- One of four arms that hold the guard of a desk fan to its housing. r is from the shaft's axis; z is forward of the housing's boss face.
- Inner end: lies behind that boss face, held by an ST2.9 screw at r = 30.
- It leaves the housing through a slot 4.6 mm wide, from z = −2.4 to +1.
- Outer end: lies on the outside of the front guard's lug, at r = 102.4, with an M2.5 screw pointing at the shaft at z = 34.6.
- A steel ring of 3.2 mm wire, centred at r = 100.5 and z = 15.4, is joined to its outer side.
- Blades sweep to r = 89 and back to z = 23.5; keep 8 mm away.
- Load: 7.5 N backward at the outer end, a quarter of a hand's push.
- 200,000 a year.

The arm has to be slim, since air passes it, and must join a steel ring. Steel wire 3.2 mm thick (S355) bends easily and resistance-welds to the ring.

Three bends of 35°, 37° and 18° turn it by 90° from the lug to the housing. All lie in one plane with a 5 mm radius, more than the wire's thickness, so one simple tool makes them. The second straight slants inward under the ring and gives it a place to rest. The long third one passes about 11 mm behind the blades.

Both ends are flattened to 1.28 mm thick and 6.3 mm wide, to lie flat under a screw. The holes are 2.8 mm outside and 3.3 mm inside. The inner flat is the weakest place. Beside the screw, 7.5 N × 70 mm on 1.71 mm³ gives about 305 MPa, against the wire's 355. Across the hole only 0.81 mm³ is left, and 7.5 N × 73 mm on that gives about 675 MPa: at 355 the flat would bend. The screw's head keeps part of this off the hole, and cold flattening by 60% hardens the steel, but neither is sure to be enough. So the flats must stay unannealed, and the arm needs a push test before its tools are made. If it bends, it needs harder-drawn wire, with a yield of at least 700 MPa.

The model, in CadQuery:

```python
"""Guard arm, along +x from the shaft's axis. Here z = 0 lies 36.56 mm forward of the housing's boss face."""

import math
import cadquery as cq

WIRE_D = 3.2
LUG_R = 102.4
LUG_SCREW_Z = -2
SEAM_Z = -39
SCREW_HOLE = 3.3
ARM_FLAT_L, ARM_FLAT_T, ARM_HOLE, ARM_HOLE_AT = 7, 0.4 * WIRE_D, 2.8, 3.5
ARM_START = (LUG_R + ARM_FLAT_T / 2, LUG_SCREW_Z + ARM_HOLE_AT)
ARM_BEND_R, ARM_FIRST, ARM_SECOND, ARM_TURN, ARM_SLOPE = 5, 12, 11, 35, 18
ARM_PLAY = 0.2
ARM_Z, ARM_SCREW_R, ARM_END_R, ARM_END_L = SEAM_Z + ARM_PLAY + WIRE_D / 2, 30, 27, 6.5  # screwed to the front shell


def sin(angle):
    return math.sin(math.radians(angle))


def cos(angle):
    return math.cos(math.radians(angle))


def arm_steps():
    """The arm's straights, each with the bend that follows it."""
    steep = 90 - ARM_SLOPE
    drop = ARM_START[1] - ARM_Z - ARM_FIRST - ARM_SECOND * cos(ARM_TURN) - ARM_BEND_R
    slope = drop / cos(steep)
    level = ARM_START[0] - ARM_END_R - ARM_SECOND * sin(ARM_TURN) - slope * sin(steep) - ARM_BEND_R
    return [(ARM_FIRST, ARM_TURN), (ARM_SECOND, steep - ARM_TURN), (slope, ARM_SLOPE), (level, 0)]


r, z = ARM_START
blend, flat = 1.2 * WIRE_D, (ARM_FLAT_T, 1.96 * WIRE_D)
outer = cq.Plane(origin=(r, 0, z), xDir=(1, 0, 0), normal=(0, 0, -1))
inner = cq.Plane(origin=(ARM_END_R, 0, ARM_Z), xDir=(0, 0, 1), normal=(1, 0, 0))

path = cq.Workplane("XZ").moveTo(r, z - ARM_FLAT_L - blend)
way = 0  # degrees turned from straight down towards the axis
for (length, angle), flattened in zip(arm_steps(), (ARM_FLAT_L + blend, 0, 0, ARM_END_L + blend)):
    path = path.polarLine(length - flattened, -90 - way)
    if angle:
        turned = way + angle
        path = path.tangentArcPoint(
            (ARM_BEND_R * (cos(turned) - cos(way)), ARM_BEND_R * (sin(way) - sin(turned)))
        )
        way = turned

arm = cq.Workplane(outer).workplane(offset=ARM_FLAT_L + blend).circle(WIRE_D / 2).sweep(path.wire())

for end, length, hole, hole_at in (
    (outer, ARM_FLAT_L, ARM_HOLE, ARM_HOLE_AT),
    (inner, ARM_END_L, SCREW_HOLE, ARM_SCREW_R - ARM_END_R),
):
    tab = cq.Workplane(end).rect(*flat).extrude(length)
    neck = (
        cq.Workplane(end)
        .workplane(offset=length)
        .rect(*flat)
        .workplane(offset=blend)
        .circle(WIRE_D / 2)
        .loft()
    )
    screw = (
        cq.Workplane(end)
        .workplane(offset=hole_at)
        .transformed(rotate=(0, 90, 0))
        .circle(hole / 2)
        .extrude(WIRE_D / 2, both=True)
    )
    arm = arm.union(tab).union(neck).cut(screw)

result = arm
```
